This beam runs lengthwise inside a steel track and joins the running gear to the hull. It also houses the idler's recoil spring.

Datum: the centre of the front cross tube, which meets the beam from one side; x is rearward, z up, in mm. The second tube is at x 470. Bogies pivot below at x -90 and 560, on hangers that reach 58 to each side. Guide sleeves of 20 diameter cross the beam at x -240 and -135, z 25. The spring, 52 in diameter, starts at x -268 on the line z -32. It ends against a seat on two 12 mm cross pins at x -42, z -14 and -50.

Loads: 4 kN at a bogie, 4 kN at the idler, which stands 451 ahead of the datum and up to 489 as the track wears, 6 kN on the pins together. Bogie plates leave 132 of width; stay between z -70 and 75. Mud everywhere. 200 a year.

The spring decides the section. A 60 x 120 x 2 mm tube is 56 mm wide inside, so the 52 mm spring has 2 mm at each side, and the tall walls hold top and bottom apart, which carry most of the bending.

The idler's blow is the worst case: at most 4 kN x 489 mm = 1.96 kNm at the front cross tube, with the idler fully forward. With 22,000 mm³ that is 89 MPa. S355 leaves room for weld seams and holes.

The tube is sawn to 932 mm. It starts 272 mm ahead of the datum, just before the spring, and ends 42 mm behind the rear hanger.

Four holes go through both walls, drilled in a jig. The two for the guide sleeves are 20.25 mm, so the sleeves slide in. The two for the pins are 12.2 mm, for welding. Each pin presses on two 2 mm walls with 3 kN, or 62 MPa. As the holes pass right through, one part serves both sides of the vehicle.

CAD program (build123d, mm):

```python
"""Track beam.

The origin is the middle of the beam's front end, with z rearward and y up. The brief's datum lies at z 272, y 7.
"""

import math
from build123d import *

SIDES = (1, -1)  # above and below the spring's line
CORNER = (Align.MIN, Align.MIN)
BEAM_TUBE = {"type": "box", "w": 60, "h": 120, "wall": 2, "r": 4}
PIN_BAR = {"type": "round", "d": 12}
GUIDE_PIPE = {"type": "tube", "d": 20, "wall": 3.5}
SLIP = 0.2  # play of a tube or pin in the cut hole that it is welded into
BELLY_Z = 220
BEAM_Y0, BEAM_Y1 = 408, 1340
BEAM_Z, BEAM_TOP = BELLY_Z + BEAM_TUBE["h"] / 2, BELLY_Z + BEAM_TUBE["h"]
GUIDE_Y = (440, 545)
CHEEK_TOP = BEAM_TOP + 2
GUIDE_Z = CHEEK_TOP - 30
SPRING_L = 212
SCREW_Z = 255
FRONT_PLATE_T = 3
PISTON_Y = BEAM_Y0 - FRONT_PLATE_T - 5
PISTON_L = 12
SPRING_Y = PISTON_Y + PISTON_L
SEAT_T = 8
SEAT_PIN_Z = 18
SEAT_PINS = [(SPRING_Y + SPRING_L + SEAT_T + PIN_BAR["d"] / 2, SCREW_Z + s * SEAT_PIN_Z) for s in SIDES]


def bar(section, length, start=0, end=0, holes=()):
    """A sawn length of stock along z, with its mitres. holes: (z, diameter, "x" or "y") through all, "+y" through that wall; a fourth number moves an "x" hole along y."""
    kind, over = section["type"], 60
    with BuildPart() as part:
        with BuildSketch(Plane.XY.offset(-over)):
            if kind == "box":
                RectangleRounded(section["w"], section["h"], section["r"])
                offset(amount=-section["wall"], mode=Mode.SUBTRACT)
            elif kind == "angle":
                Rectangle(section["w"], section["h"], align=CORNER)
                with Locations((section["wall"], section["wall"])):
                    Rectangle(section["w"], section["h"], align=CORNER, mode=Mode.SUBTRACT)
            elif kind == "rect":
                Rectangle(section["w"], section["h"])
            else:
                Circle(section["d"] / 2)
                if kind == "tube":
                    Circle(section["d"] / 2 - section["wall"], mode=Mode.SUBTRACT)
        extrude(amount=length + 2 * over)
        split(bisect_by=Plane((0, 0, 0), z_dir=(-math.tan(math.radians(start)), 0, 1)), keep=Keep.TOP)
        split(bisect_by=Plane((0, 0, length), z_dir=(-math.tan(math.radians(end)), 0, 1)), keep=Keep.BOTTOM)
        for z, d, way, *aside in holes:
            with BuildSketch(Plane((0, sum(aside), z), z_dir=(1, 0, 0) if way == "x" else (0, 1, 0))):
                Circle(d / 2)
            extrude(amount=over, both=way != "+y", mode=Mode.SUBTRACT)
    return part.part


guides = [(y - BEAM_Y0, GUIDE_PIPE["d"] + 0.25, "x", GUIDE_Z - BEAM_Z) for y in GUIDE_Y]

result = bar(BEAM_TUBE, BEAM_Y1 - BEAM_Y0, holes=guides + [(y - BEAM_Y0, PIN_BAR["d"] + SLIP, "x", z - BEAM_Z) for y, z in SEAT_PINS])
```
